Inside a pipe crawler, the battery and computer need a floor between the deck and the electronics frame. Origin is the robot's centre; x points left, y to the rear.

The deck offers four M3 threads at x ±37, y ±49 mm, under 7 mm spacers that hold you 5 mm up. The frame's feet stand on top at the same places.

The computer's four M2.5 pillars stand at x 11.5 and -37.5, y -30.5 and 27.5. The battery's guard has M3 threads underneath at x 22 and -27, y -31 and 28.

Cable ties go round the frame's side sills, which run from 42 to 47 mm off centre. They must pass you at y -41 on the left and y 41 on the right.

You carry 0.3 kg, at up to 3 g. Stay within the frame's outline of 94 × 136 mm. Ten a year, used at 0 to 40 °C.

All the neighbours meet it on two parallel planes, so a flat sheet does the job. I take 3 mm white ABS, and have it milled, not laser-cut: a laser melts its edges and gives off poisonous fumes. A 2 mm cutter makes every hole in one clamping. It rounds the notches' inner corners to 1 mm, which still leaves the ties their room.

At 3 g the load is 0.3 × 9.81 × 3 = 9 N. Spread over the 98 mm between the supports, on a sheet 84 mm wide, it bends the tray by about 0.3 mm.

The outline is 84 × 132 mm with 2 mm corners. Its long edges lie in line with the sills' inner faces, so a tie round a sill would foul them. A notch 2 mm deep and 4 mm wide on each side, at y -41 and y 41, lets the ties through.

Holes are 3.4 mm for M3 and 2.9 mm for M2.5. The guard and the pillars are screwed from below, where the 5 mm gap has room for the heads. There is a 36 × 16 mm window towards each end.

The model, in FreeCAD:

```python
"""Tray."""

import FreeCAD as App
import Part
from FreeCAD import Vector

CLEAR = {2: 2.4, 2.5: 2.9, 3: 3.4, 4: 4.5}  # clearance holes
TIE_SLOT = 4
TRAY_W = 84
TRAY_T = 3
TRAY_L = 132
TRAY_WINDOW = (36, 16)
TRAY_WINDOW_PITCH = 100
FOOT_SCREWS = [(x, y) for x in (-37, 37) for y in (-49, 49)]
SILL_TIE_Y, TIE_NOTCH_DEPTH = -41, 2  # each outer motor lead is tied along the sill, so that its slack lies between the tyres
PI_X, PI_Y = 15, -34  # the computer's corner beside its supply inlet
PI_HOLES = [(a, b) for a in (3.5, 61.5) for b in (3.5, 52.5)]
PI_HEADER = (32.5, 52.5)
STACK_HOLES = [(PI_X - b, PI_Y + a) for a, b in PI_HOLES]
BATTERY_X, BATTERY_Y = 0, PI_Y + PI_HEADER[0]
GUARD_SCREWS = [(x, y) for x in (-22, 27) for y in (-29.5, 29.5)]


def plate(width, length, x=0, y=0):
    """A plate of the tray's thickness, centred on (x, y)."""
    return Part.makeBox(width, length, TRAY_T, Vector(x - width / 2, y - length / 2, 0))


def rounded_plate(width, length, radius, x=0, y=0):
    """A plate with rounded corners."""
    box = plate(width, length, x, y)
    corners = [e for e in box.Edges if e.BoundBox.ZLength > TRAY_T / 2]
    return box.makeFillet(radius, corners)


def hole(diameter, x, y):
    return Part.makeCylinder(diameter / 2, TRAY_T, Vector(x, y, 0))


tray = rounded_plate(TRAY_W, TRAY_L, 2)

# Screw holes and windows
cuts = [hole(CLEAR[3], x, y) for x, y in FOOT_SCREWS]
cuts += [hole(CLEAR[2.5], x, y) for x, y in STACK_HOLES]
cuts += [hole(CLEAR[3], BATTERY_X - x, BATTERY_Y - y) for x, y in GUARD_SCREWS]
cuts += [rounded_plate(*TRAY_WINDOW, 4, y=y) for y in (-TRAY_WINDOW_PITCH / 2, TRAY_WINDOW_PITCH / 2)]

# Notches that let the motor leads' ties pass round the frame's sills
for x, y in ((TRAY_W / 2, SILL_TIE_Y), (-TRAY_W / 2, -SILL_TIE_Y)):
    cuts.append(plate(2 * TIE_NOTCH_DEPTH, TIE_SLOT, x, y))

result = tray.cut(cuts)
Part.show(result)
```
